Two of these hold a small connector panel over a robot's elbow motor, one on each side. Sizes are from the motor's axis and the machined seat round it. The motor is 60 mm square; each leg has two M4 threads in the seat, 49 mm out and 18 mm apart. The panel's underside is 104 mm up and the panel is 60 mm wide, with a nut 42 mm across corners under its middle. It is of 2 mm steel too, and is TIG welded to both legs. Cables pull each leg sideways with up to 25 N at the top, where the panel keeps it upright, and need to be tied down near there. One leg also carries a 44 by 30 mm circuit board with holes 36 mm apart. That makes 800 a year, indoors.

The leg is a Z in 2 mm DC01 steel, 36 mm wide, laser-cut and bent twice. Its web stands 31 mm from the motor's axis, 1 mm clear of the motor. The foot turns outward, where a key reaches the screws from above, and the top lap turns inward under the panel. The lap stops 21.5 mm from the axis, just short of the nut. The panel's edge lies at the start of the top bend and is welded to it there with a 2 mm fillet, which keeps the leg's top upright.

With the panel holding the top upright, the web bends over half its height: 25 × 52 / 24 = 54 MPa, which mild steel bears.

The web has two holes for clinched standoffs, so the board sits on its outer side, away from the motor. Two slots of 6 by 3 mm, 80 mm up, take cable ties, so that a pull on a lead ends there and not at a plug. Both legs are cut alike, though only one carries the board; a second version would save nothing.

The model, in FreeCAD:

```python
"""Panel leg."""

import FreeCAD as App
import Part
from FreeCAD import Vector

INNER_Z = 320
OUTER_Z = 360
CLEAR = {3: 3.4, 4: 4.5, 5: 5.5, 6: 6.6, 8: 9}
SHEET = 2  # panels and brackets
STANDOFF_D = 4.2


def corners_of(a, b, x=0, y=0):
    """Four places, a and b from a middle."""
    return [(x + a, y + b), (x - a, y + b), (x - a, y - b), (x + a, y - b)]


BOARD_PITCH = 36
SIZE_20 = {"height": 34, "flange": 12}
TIP_FACE = 29
ELBOW_SEAT = INNER_Z + TIP_FACE + SIZE_20["height"] - OUTER_Z
ELBOW_TOP = ELBOW_SEAT + SIZE_20["flange"]
TOP_Z = 141
LEG_W, LEG_Y, LEG_LAP, LEG_FOOT, LEG_SCREWS, LEG_BOARD_Z = 36, 33, 11.5, 21, corners_of(9, 49), 52
LEG_H = TOP_Z - SHEET - ELBOW_TOP
LEG_TIES, TIE_SLOT = [(28, -7), (28, 7)], (6, 3)  # for the cable ties that take the pull off the leads


def holes(d, z0, z1, at=((0, 0),), plane=App.Placement()):
    return [
        Part.makeCylinder(d / 2, z1 - z0, Vector(x, y, z0)).transformed(plane.toMatrix())
        for x, y in at
    ]


def slot(length, width, depth, x, y, plane):
    r = width / 2
    a = length / 2 - r
    wire = Part.Wire([
        Part.makeLine(Vector(x - a, y - r, 0), Vector(x + a, y - r, 0)),
        Part.Arc(Vector(x + a, y - r, 0), Vector(x + a + r, y, 0), Vector(x + a, y + r, 0)).toShape(),
        Part.makeLine(Vector(x + a, y + r, 0), Vector(x - a, y + r, 0)),
        Part.Arc(Vector(x - a, y + r, 0), Vector(x - a - r, y, 0), Vector(x - a, y - r, 0)).toShape(),
    ])
    return Part.Face(wire).extrude(Vector(0, 0, depth)).transformed(plane.toMatrix())


def board_holes(x=0, y=0):
    return [(x + side * BOARD_PITCH / 2, y) for side in (1, -1)]


# a leg's inner face, its x up and its normal along y
LEG_FACE = App.Placement(
    Vector(0, LEG_Y - SHEET, LEG_BOARD_Z),
    App.Rotation(Vector(0, 0, 1), Vector(1, 0, 0), Vector(0, 1, 0), "ZXY"),
)

t = SHEET
section = [
    (LEG_Y + LEG_FOOT, 0),
    (LEG_Y + LEG_FOOT, t),
    (LEG_Y, t),
    (LEG_Y, LEG_H),
    (LEG_Y - LEG_LAP, LEG_H),
    (LEG_Y - LEG_LAP, LEG_H - t),
    (LEG_Y - t, LEG_H - t),
    (LEG_Y - t, 0),
]
points = [Vector(-LEG_W / 2, y, z) for y, z in section]
leg = Part.Face(Part.makePolygon(points + points[:1])).extrude(Vector(LEG_W, 0, 0))

# the sheet is bent at an inner radius of one thickness
for radius, bends in (
    (t, [(LEG_Y, t), (LEG_Y - t, LEG_H - t)]),
    (2 * t, [(LEG_Y - t, 0), (LEG_Y, LEG_H)]),
):
    middles = [Vector(0, y, z) for y, z in bends]
    edges = [e for e in leg.Edges if any(e.CenterOfMass.distanceToPoint(m) < 0.001 for m in middles)]
    leg = leg.makeFillet(radius, edges)

cuts = holes(CLEAR[4], 0, t, LEG_SCREWS[:2])
cuts += holes(STANDOFF_D, 0, t, board_holes(), LEG_FACE)
cuts += [slot(*TIE_SLOT, t, x, y, LEG_FACE) for x, y in LEG_TIES]
for tool in cuts:
    leg = leg.cut(tool)

result = leg.removeSplitter()
Part.show(result)
```
